- Job: keep rain that collects in a recess of a patrol robot's nose out of the cable opening in the recess's floor.
- The opening is 84 × 30 mm with 5 mm corners. Three plugs hang through it.
- A laser scanner, 155 mm wide, stands over it. Its flat underside is 5 mm above the floor, and its rear edge lies 27 mm behind the opening's middle.
- The scanner is levelled by hand, up to 2° each way, about a cross axis 115 mm above its underside and 4 mm behind the opening's middle. The seal must hold at both ends.
- No load but its own squeeze. Rain, frost and sun-warmed metal, −20 to +40 °C.
- One per robot, 100 a year.

The gap isn't constant. At 2° the scanner's underside slides 4 mm fore and aft, and over the gasket's front edge, 27 mm ahead of the axis, it rises or falls by 0.9 mm. The seal must follow from about 4.1 to 5.9 mm, which calls for soft closed-cell foam instead of solid rubber.

I make it 7 mm thick. In the middle position it is squeezed by 2 mm, or 29%. At the worst edge 1.1 mm is left, still 15%.

The ring is 8 mm wide, which gives an outside of 100 × 46 mm. The scanner's rear edge sets that width: the ring ends 23 mm behind the opening's middle, and the scanner still covers 27 − 4 = 23 mm when it is swung forward.

The inside follows the opening exactly, so the plugs keep all their room. It is laser cut from self-adhesive sheet and stuck to the recess's floor, and the scanner slides on its top.

The part in OpenSCAD (millimetres):

```openscad
// Well gasket. Squeezed under the scanner; it keeps the rain in the well away from the opening.
//
// The origin is on the ground under the middle of the robot's drive axle; z is up and the robot faces -y.
// The opening's middle lies at y = 88 and the recess's floor at z = 420. The gasket is drawn unsqueezed.

$fn = 96;

WELL_Z = 420;
SCANNER_PLUG_Y = 88;
WELL_WINDOW = [84, 30];
WELL_GASKET_T = 7;
WELL_GASKET_W = 8;
WELL_WINDOW_R = 5;
eps = 0.01;

// The opening for the scanner's plugs, or what is so much larger all round
module well_window(more = 0) {
    translate([0, SCANNER_PLUG_Y])
        offset(r = WELL_WINDOW_R + more)
            square([WELL_WINDOW[0] - 2 * WELL_WINDOW_R, WELL_WINDOW[1] - 2 * WELL_WINDOW_R], center = true);
}

module gasket() {
    translate([0, 0, WELL_Z])
        difference() {
            linear_extrude(WELL_GASKET_T)
                well_window(WELL_GASKET_W);
            translate([0, 0, -eps])
                linear_extrude(WELL_GASKET_T + 2 * eps)
                    well_window();
        }
}

gasket();
```
